A steel grip bracket on each side of a sewer crawler is bolted at its top to a mount that stands 22 mm off the aluminium side cover. At its lower end one M6 screw passes through the bracket into the hull, with nothing between bracket and cover. This part fills that gap, so that the screw can be tightened fully and the bracket stays flat when someone steers the hanging robot by it. It lives in sewage. Eighty a year cover two per machine.

A tube round the screw is all this needs. The length is 22 mm, equal to the mount, so the bracket is not bent as the screw is tightened. The bore is 6.6 mm, which clears an M6.

The outside diameter follows from the soft cover under it. A stainless M6 pulls with about 6 kN. A 13 mm tube whose outer edges are broken by 0.3 mm bears on 87 mm², which makes 69 MPa, well below what the aluminium yields at. I part it off from 304 bar on the lathe and passivate it. No coat is needed, so none can be crushed at the ends.

The part in CadQuery (millimetres):

```python
"""Bracket spacer."""

import cadquery as cq

CLEAR = {3: 3.4, 4: 4.5, 5: 5.5, 6: 6.6, 8: 9, 12: 13}
MOUNT_H = 22

bore = CLEAR[6]
outer = 13
length = MOUNT_H
edge = 0.3

result = (
    cq.Workplane("XY")
    .circle(outer / 2)
    .extrude(length)
    .faces("<Z or >Z")
    .edges()
    .chamfer(edge)
    .cut(cq.Workplane("XY").circle(bore / 2).extrude(length))
)
```
